A drone's boom is bolted under the wing at two points, and this is the threaded half of each. Datum: the joint plane, up into the wing.
- Above: a metal seat, 26 across, bore 8.4 with a 0.5 lead-in. The bore is 9.5 deep and ends at the foot of the bolt's aluminium bush, whose own bore is 5.5. The boom has to find its place here before its electrical connector, which starts to mate 6 mm before the joint closes.
- Bolt: M5 from above, 5 kN, reaching 11 to 11.5 below the plane.
- Below: the boom's skin, 5 under the plane, with a 12.5 hole, and a nylon core with a 12.3 bore. Wires run 33 below the plane.
- Two aluminium webs beside the core have holes for a 3 mm cross pin, 24 below the plane.
- Side push on the landing leg: 100 N at 300 below, or 15 N m per joint. The joint must not open.
- 400 a year.

The joint has to clamp hard, stay shut under a sideways push, and guide the boom home. All of that is round, so I turn it from aluminium bar.

A head 26 across fills the space between boom skin and wing seat, 4.85 thick with the rest left for glue. With its edges broken it opens only at 5 kN x 3.6 mm = 18 N m, against 15.

A nose 8 across and 9 high enters the seat 3 mm before the connector meets. Its tip is tapered, to find the bore.

The M5 thread is 14 deep, and at least 11 of it engages. Over roughly 130 mm² of thread, 5 kN gives 38 MPa. The shank is 12 across and reaches 30 down, short of the wires. A 3.1 cross hole lets the pin tie it to both webs, so neither pull nor twist relies on the glue in the nylon.

The model, in CadQuery:

```python
"""Boom nut. A long M5 nut with a broad head, and a tapered nose that locates the boom in the wing."""

import cadquery as cq

BOND = 0.15  # glue line
LEAD_IN = 0.5
CLEAR_M5 = 5.5
BOOM = ((-500, 23, -64, -22, 2.6), (-350, 23, -64, -22, 2.6), (-280, 23, -67, -25, 2.6), (-190, 23, -57, -19, 2.6),
        (110, 23, -57, -19, 2.6), (230, 23, -64, -22, 2.6), (500, 23, -64, -22, 2.6))
BREAK = 0.3
SEAT_D = 26
SEAT_Z = -14
NUT_D, NUT_FOOT, NUT_THREAD, NUT_CORE, NUT_NOSE = 12, -44, 14, 4.2, (8, 9)  # the noses enter the wing 3 before the plug meets
NUT_HEAD, NUT_PIN, NUT_PIN_Z = SEAT_Z - BOOM[3][3] - BOND, (3, 24), -38  # a pin ties each nut to both webs

foot, shank, rim, (nose, tip) = NUT_FOOT - SEAT_Z, NUT_D / 2, SEAT_D / 2, (NUT_NOSE[0] / 2, NUT_NOSE[1])
pin_hole = (
    cq.Workplane("YZ")
    .center(0, NUT_PIN_Z - SEAT_Z)
    .circle((NUT_PIN[0] + 0.1) / 2)
    .extrude(NUT_D, both=True)
)
nut = (
    cq.Workplane("XZ")
    .polyline([
        (NUT_CORE / 2, foot), (shank - LEAD_IN, foot), (shank, foot + LEAD_IN), (shank, -NUT_HEAD),
        (rim, -NUT_HEAD), (rim, -BREAK), (rim - BREAK, 0), (nose, 0),
        (nose, tip - 2), (nose - 0.7, tip), (CLEAR_M5 / 2, tip), (CLEAR_M5 / 2, 0),
        (2.5, 0), (2.5, -NUT_THREAD), (NUT_CORE / 2, -NUT_THREAD),
    ])
    .close()
    .revolve(360, (0, 0, 0), (0, 1, 0))
    .cut(pin_hole)
)

result = nut
```
